This plate joins an arm to four rail blocks on a beam. Take x from the arm's middle, y from the beam's centre and z from the block tops.

- Blocks: centred at x -52.5 and -10, y ±21; M3 threads ±10 in x and ±12.5 in y.
- Nut link at z 0: M4 threads at x -65.5 and -48.5, y 0. It holds the plate along x, on a ball screw whose axis is at z -35.
- Arm's foot on top: M5 at x ±10, y 16 and 32; 4 mm dowels at x ±17, y 24. At the beam's other end the carriage is turned half round, but the arm stays on the beam's rear side.
- Scrapers close both ends: M3 at y ±12 and ±36, z 4.5.
- The beam's side lips end at z -9, between 37.5 and 40 from its centre.

The arm pulls up with 530 N, 30 mm behind the centre, and pushes up to 450 N along x at z 248. Ice and rain. 24 a year.

The ball screw holds the push 35 mm below the block tops, so the push gives 450 N x 0.283 m = 127 N m. Over the 42.5 mm between block rows that is 3.0 kN, or 1.5 kN a block. The pull acts beyond the rows and adds up to 0.8 kN to one rear block, so each of its M3 screws holds about 570 N.

A 9 mm plate carries this. It leaves 4.5 mm under the sunk M3 heads and gives the arm's M5 holes nine millimetres of thread. It is milled from 6061 plate, because the block seats must be flat and it needs side skirts.

The skirts are 3 thick and reach down to 1 mm above the beam's lips, so little rain and ice gets at the blocks from the sides. The rails lie open beyond the plate, and the scrapers clear them.

The arm's holes are cut on both sides of the centre line. One piece then serves either end of the beam. The six holes that stay free go right through and, left open, would let rain drip onto the front rail and block. They are filled with neutral-cure silicone, which doesn't attack the metal, and wiped flush on both faces, so that the block seats stay flat. It cures from both ends at about 2 mm a day, so the plate is filled three days before it goes onto its blocks. The free holes always lie at the front of the beam, so of the 24 plates a year twelve are filled on one side and twelve on the other. Of each dowel pair, one hole is round and the other a 5 mm slot, so pitch errors don't bind. The end threads for the scrapers are drilled in a jig.

The part in FreeCAD (millimetres):

```python
"""Carriage. Here z = 0 is the plate's top, 9 above the block tops; the knuckle is the arm's foot."""

import math
import FreeCAD as App
import Part
from FreeCAD import Vector


def grid(a, b, u=0, v=0):
    """Four points, a and b to each side of (u, v)."""
    return [(u + i * a, v + k * b) for i, k in ((1, 1), (-1, 1), (-1, -1), (1, -1))]


PIVOT_Y = 33
BEAM_Y = -30
PITCH = {2.5: 0.45, 3: 0.5, 4: 0.7, 5: 0.8, 6: 1, 8: 1.25, 12: 1.5, 16: 1.5, 22: 1}
CLEAR = {2.5: 2.9, 3: 3.4, 4: 4.5, 5: 5.5, 6: 6.6}
COUNTERBORE = {3: 6, 4: 8, 5: 9.5, 6: 11}
DRILL_POINT = 140
DOWEL_D = 4
DOWEL_SLOT = 5  # length of the slot that the second dowel of a pair stands in
MGN15 = dict(screws=(12.5, 10))
KNUCKLE_SCREWS = grid(10, 8, 0, -39)
KNUCKLE_DOWELS = [(-17, -39), (17, -39)]
BEAM_RAILS = (-21, 21)
CARRIAGE_X, CARRIAGE_HALF, CARRIAGE_T, CARRIAGE_SKIRT = (-74, 29), 41, 9, 17
SCRAPER_SCREWS = [(y, -CARRIAGE_T / 2) for y in (-36, -12, 12, 36)]
CARRIAGE_BLOCKS = (-52.5, -10)  # two a rail, for the moment of the wheel's pull and the weight on a slope
CARRIAGE_SCREWS = [p for x in CARRIAGE_BLOCKS for y in BEAM_RAILS for p in grid(*reversed(MGN15["screws"]), x, y)]
NUT_X = -70
NECK_SCREWS = (4.5, 21.5)
DOWN = Vector(0, 0, -1)


def moved(points, u, v):
    return [(a + u, b + v) for a, b in points]


def drilled(points, d, depth):
    return [Part.makeCylinder(d / 2, depth, Vector(x, y, 0), DOWN) for x, y in points]


def tapped(places, way, d, depth):
    """A blind thread; the core drill goes three pitches further."""
    core, end = (d - PITCH[d]) / 2, depth + 3 * PITCH[d]
    point = core / math.tan(math.radians(DRILL_POINT / 2))
    tools = []
    for place in places:
        thread = Part.makeCylinder(d / 2, depth, place, way)
        drill = Part.makeCylinder(core, end, place, way)
        tip = Part.makeCone(core, 0, point, place + way * end, way)
        tools.append(thread.multiFuse([drill, tip]))
    return tools


def counterbored(points, d, head, depth):
    heads = drilled(points, COUNTERBORE[d], head)
    holes = drilled(points, CLEAR[d], depth)
    return [a.fuse(b) for a, b in zip(heads, holes)]


def dowel_seats(dowels, depth):
    """For two dowels in a row along x: a hole that locates on the first, and a slot that takes only the angle from the second."""
    hole, (x, y) = dowels
    r = DOWEL_D / 2
    a = DOWEL_SLOT / 2 - r
    p1, p2 = Vector(x - a, y - r, 0), Vector(x + a, y - r, 0)
    p3, p4 = Vector(x + a, y + r, 0), Vector(x - a, y + r, 0)
    slot = Part.Wire([
        Part.LineSegment(p1, p2).toShape(),
        Part.Arc(p2, Vector(x + a + r, y, 0), p3).toShape(),
        Part.LineSegment(p3, p4).toShape(),
        Part.Arc(p4, Vector(x - a - r, y, 0), p1).toShape(),
    ])
    return drilled([hole], DOWEL_D, depth) + [Part.Face(slot).extrude(DOWN * depth)]


def neck_screws():
    return [(NUT_X + x, 0) for x in NECK_SCREWS]


def on_carriage(holes, side):
    """Where holes of the knuckle lie on that side of a carriage."""
    return [(x, side * y) for x, y in moved(holes, 0, PIVOT_Y - BEAM_Y)]


def make_carriage():
    skirt = CARRIAGE_HALF - 3
    x0, x1 = CARRIAGE_X
    half = [(skirt, -CARRIAGE_T), (skirt, -CARRIAGE_SKIRT), (CARRIAGE_HALF, -CARRIAGE_SKIRT), (CARRIAGE_HALF, 0)]
    corners = half + [(-y, z) for y, z in reversed(half)]
    profile = Part.makePolygon([Vector(x0, y, z) for y, z in corners + corners[:1]])
    body = Part.Face(profile).extrude(Vector(x1 - x0, 0, 0))

    tools = counterbored(CARRIAGE_SCREWS, 3, 4.5, CARRIAGE_T)
    tools += counterbored(neck_screws(), 4, 4.2, CARRIAGE_T)
    for side in (1, -1):  # both ways round, for either end of the beam; the free set is filled with silicone
        tools += drilled(on_carriage(KNUCKLE_SCREWS, side), 5, CARRIAGE_T)
        tools += dowel_seats(on_carriage(KNUCKLE_DOWELS, side), CARRIAGE_T)
    for x, way in ((x0, Vector(1, 0, 0)), (x1, Vector(-1, 0, 0))):
        tools += tapped([Vector(x, y, z) for y, z in SCRAPER_SCREWS], way, 3, 5)
    return body.cut(tools).removeSplitter()


result = make_carriage()
Part.show(result)
```
